This part joins a removable robot wheel to its axle. With four wheels a robot, we build 20 a year. Zero is the inner face of the wheel's body, positive away from the hull.

The wheel's body is 34 thick with a 24.4 mm bore and five 4.7 mm holes on a 48 mm circle. Outside it lies a clamping disc, 5 thick, with a 20.2 mm bore; five M4 x 45 countersunk screws come in flush with its outer face.

The stainless axle is 15 mm round up to 11, then a hexagon 11.92 across flats to its tip at 51. A cross pin at 45.3 with an 8 mm collar keeps the wheel on. The axle's seal housing ends at -12 and must be shielded from stones without being touched.

Loads: 11 N m of torque in both directions, and at the ground, 152 mm below the axle, 147 N up with 147 N sideways. It must slide on and off by hand, wet and muddy.

Most of the hub is round, so it is turned from 6061-T6 bar. The hexagon is broached through a 12 mm bore.

A 64 mm flange, 7 thick, carries the wheel and is tapped M4 right through, so the screws grip over 6 mm. Each passes on 11 / (5 x 0.024) = 92 N at peak torque. A 24 mm sleeve centres the wheel, and a 20 mm nose centres the disc.

Sideways forces tip the hub on the axle. It therefore holds the axle over 52 mm: 22 mm on the round part, bored 15.05, and 30 mm on the hexagon. The step between the two stops it at 11. The nose ends at 41, 0.3 short of the pin's collar. General tolerances (ISO 2768-m) could use that up: ±0.2 on the hub's 30 mm from step to nose, and ±0.3 on the axle's 34.3 mm from step to pin. Both must be held to ±0.1, so that the pin always goes in.

Behind the flange a 30 mm neck reaches back to -11. It covers the mouth of the seal housing with a gap of 1 mm.

The model, in CadQuery:

```python
"""Hub."""

import math
import cadquery as cq

OUTER_BEARING = (15, 32, 9)
HEX_Z = 70
HEX_AF = 12
WHEEL_Z = 76
WHEEL_HUB_W = 34
BOLT_PCD = 48
SPOKES = 5
HUB_D = 64
HUB_FLANGE_T = 7
HUB_NECK_D = 30
HUB_NECK_L = 4
SLEEVE_D = 24
NOSE_D = 20
NOSE_L = 7
HUB_Z = WHEEL_Z - WHEEL_HUB_W / 2  # the face that the wheel lies on, which is zero in the model; HEX_Z, WHEEL_Z and HUB_Z count from the inner face of the hull's side frame


def turned(outside, inside):
    """A piece of revolution. Both profiles rise along z."""
    points = [(d / 2, z) for d, z in [*outside, *reversed(inside)]]
    return cq.Workplane("XZ").polyline(points).close().revolve(360, (0, 0, 0), (0, 1, 0))


AXLE_D = OUTER_BEARING[0]
HUB_BACK, HUB_END = -HUB_FLANGE_T - HUB_NECK_L, WHEEL_HUB_W + NOSE_L
HUB_BORE = AXLE_D + 0.05
HUB_OUTSIDE = [(HUB_NECK_D - 1, HUB_BACK), (HUB_NECK_D, HUB_BACK + 0.5), (HUB_NECK_D, -HUB_FLANGE_T), (HUB_D - 3, -HUB_FLANGE_T), (HUB_D, 1.5 - HUB_FLANGE_T), (HUB_D, -0.5), (HUB_D - 1, 0), (SLEEVE_D, 0), (SLEEVE_D, WHEEL_HUB_W - 2), (SLEEVE_D - 2, WHEEL_HUB_W - 1), (NOSE_D, WHEEL_HUB_W - 1), (NOSE_D, HUB_END - 0.8), (NOSE_D - 1.6, HUB_END)]
HUB_INSIDE = [(HUB_BORE + 1.6, HUB_BACK), (HUB_BORE, HUB_BACK + 0.8), (HUB_BORE, HEX_Z - HUB_Z), (0, HEX_Z - HUB_Z), (0, HUB_END)]

hexagon = (
    cq.Workplane("XY")
    .polygon(6, HEX_AF / math.cos(math.radians(30)))
    .extrude(HUB_END)
    .rotate((0, 0, 0), (0, 0, 1), 30)
)
wheel_bolts = (
    cq.Workplane("XY")
    .polarArray(BOLT_PCD / 2, 180 / SPOKES, 360, SPOKES)
    .circle(4 / 2)
    .extrude(-HUB_FLANGE_T)
)

result = turned(HUB_OUTSIDE, HUB_INSIDE).cut(hexagon).cut(wheel_bolts)
```
